- Cools the vision computer of a robotic mower inside a sealed housing without a fan.
- The module is 45 × 45 mm and gives off 5 W. It should stay within 50 K of the air round it.
- Datum: the module's centre and its outer face. The assembly hangs upside down, so the sink is below the module.
- A soft thermal pad, 40 × 40 × 1 mm, lies on the module and should be squeezed to 0.8 mm.
- Two bosses end 0.8 mm beyond the module's face, 33 mm each side of the centre along one axis. They take 2.9 mm screws from below.
- Thin leads run parallel to that axis, 33 mm to one side.
- Dry, still air.
- Needed: 10,000 a year.

Still air means area. Six fins, 29 mm high on an 80 mm length, give 6 × 2 × 29 × 80 = 27,800 mm². At about 5 W/m²K, 5 W lifts them some 36 K above the air, and the pad adds a few more. Fins that hang down breathe poorly, so that estimate is to be tested.

The section is the same all along, so I extrude it in 6063, saw it to 80 mm and drill two holes. The base is 3 mm thick and 50 mm wide, clear of the leads. Fins taper from 2 to 1.4 mm at a pitch of 8 mm.

In the middle I leave out one fin. The 14 mm lane takes the screw heads and the driver, on the line of the bosses. The flat base rests on the boss ends, so they set the pad's squeeze and the screws can't crush the module.

The model, in CadQuery:

```python
"""Heat sink. The origin is on the base's flat face, in line with the module's centre and 0.8 mm beyond its outer face; +z, along the fins, is down in the mower."""

import cadquery as cq

SMALL_CLEAR_D = 3.2
SIDES = (-1, 1)
SINK = (50, 80, 32)
SINK_SCREW_Y = 33


def sink_section():
    """Base and six fins, with a lane between them for the screws."""
    w, _, h = SINK
    fins = [(x + dx, z) for x in (24, 16, 8, -8, -16, -24) for dx, z in ((1, 3), (0.7, h), (-0.7, h), (-1, 3))]
    return [(-w / 2, 0), (w / 2, 0), *fins]


sink = (
    cq.Workplane("XZ")
    .polyline(sink_section())
    .close()
    .extrude(SINK[1] / 2, both=True)
    .faces("<Z")
    .workplane(origin=(0, 0, 0))
    .pushPoints([(0, side * SINK_SCREW_Y) for side in SIDES])
    .hole(SMALL_CLEAR_D)
)

result = sink
```
